This gear turns the hollow input sleeve of a robot's base reducer. A pinion of 28 teeth, module 1.5, 20° pressure angle, runs beside it at 105 mm centres and must be geared down 4:1.

Heights are from the sleeve's flange, on which the gear sits. The sleeve is 66 mm in diameter above the flange, which is 96 across with six M5 threads, 7.5 deep, on an 82 circle. The pinion's teeth reach from −4 to 16. A bearing of 78 outside diameter begins at 18 and goes on after the gear. The housing round the gear is 176 in diameter.

At the motor's peak the gear passes 92 N m; it turns at up to 620 rpm, both ways, in soft grease. Play in this mesh shows at the robot's hand, so keep it near 0.1 mm. We build 300 robots a year, with one gear in each.

Four times 28 gives 112 teeth: pitch diameter 168, tips 171, and 2.5 mm of air to the housing. The face is 14 wide, inside the pinion's 20, so small height errors cost no contact.

At 92 N m the tooth force is 92 / 0.084 = 1,100 N, and bending is 1,100 / (14 × 1.5 × 0.45) = 116 MPa. Strength is easy; wear and play decide. I therefore hob the gear in 16MnCr5, case-harden it and grind the teeth, thinned for 0.08 mm of play in the pair.

The 66 mm bore centres it on the sleeve. Six M5 hold it, with heads sunk 7.5 mm, clear of the bearing above. That leaves 6.5 mm of steel beneath the heads, and an M5 × 12 then has 5.5 mm in the flange. The web stays solid.

The model, in FreeCAD:

```python
"""Centre gear."""

import math
import FreeCAD as App
import Part
from FreeCAD import Vector

LEAD = 0.5
CLEAR = {3: 3.4, 4: 4.5, 5: 5.5, 6: 6.6, 8: 9, 10: 11, 16: 18}  # ISO 273 medium, except M16, for which it gives 17.5
SINK = {3: 6.5, 4: 8, 5: 10, 6: 11}  # counterbores for ISO 4762 heads
BACKLASH = 0.08
SLEEVE_D = 66
SLEEVE_PCD = 82
SLEEVE_SCREWS = 6
J1_MODULE = 1.5
CENTRE_TEETH = 112
CENTRE_W = 14
CENTRE_SINK = 7.5


def polar(r, angle, z=0):
    return Vector(r * math.cos(math.radians(angle)), r * math.sin(math.radians(angle)), z)


def circle_of(pcd, count, start=0, z=0):
    return [polar(pcd / 2, start + 360 * k / count, z) for k in range(count)]


def gear_outline(module, teeth):
    """Involute teeth of 20 degrees; one tooth stands on +x."""
    pitch_r, pressure = module * teeth / 2, math.radians(20)
    base_r, root_r, tip_r = pitch_r * math.cos(pressure), pitch_r - 1.25 * module, pitch_r + module

    def involute(a):
        return math.tan(a) - a

    def half(r):
        return math.degrees((math.pi * module - BACKLASH) / (4 * pitch_r) + involute(pressure) - involute(math.acos(base_r / r)))

    flank = (root_r, (root_r + tip_r) / 2, tip_r)
    step, edges = 360 / teeth, []
    for k in range(teeth):
        mid = 360 * k / teeth
        rising = [polar(r, mid - half(r)) for r in flank]
        falling = [polar(r, mid + half(r)) for r in reversed(flank)]
        edges.append(Part.Arc(*rising).toShape())
        edges.append(Part.Arc(rising[-1], polar(tip_r, mid), falling[0]).toShape())
        edges.append(Part.Arc(*falling).toShape())
        edges.append(Part.Arc(falling[-1], polar(root_r, mid + step / 2), polar(root_r, mid + step - half(root_r))).toShape())
    return Part.Face(Part.Wire(edges))


gear = gear_outline(J1_MODULE, CENTRE_TEETH).extrude(Vector(0, 0, CENTRE_W))

# Bore, with a chamfer at each end
bore_r = SLEEVE_D / 2
gear = gear.cut(Part.makeCylinder(bore_r, CENTRE_W))
gear = gear.cut(Part.makeCone(bore_r + LEAD, bore_r, LEAD))
gear = gear.cut(Part.makeCone(bore_r, bore_r + LEAD, LEAD, Vector(0, 0, CENTRE_W - LEAD)))

# Counterbored screw holes
for p in circle_of(SLEEVE_PCD, SLEEVE_SCREWS):
    gear = gear.cut(Part.makeCylinder(CLEAR[5] / 2, CENTRE_W, p))
for p in circle_of(SLEEVE_PCD, SLEEVE_SCREWS, z=CENTRE_W - CENTRE_SINK):
    gear = gear.cut(Part.makeCylinder(SINK[5] / 2, CENTRE_SINK, p))

result = gear
Part.show(result)
```
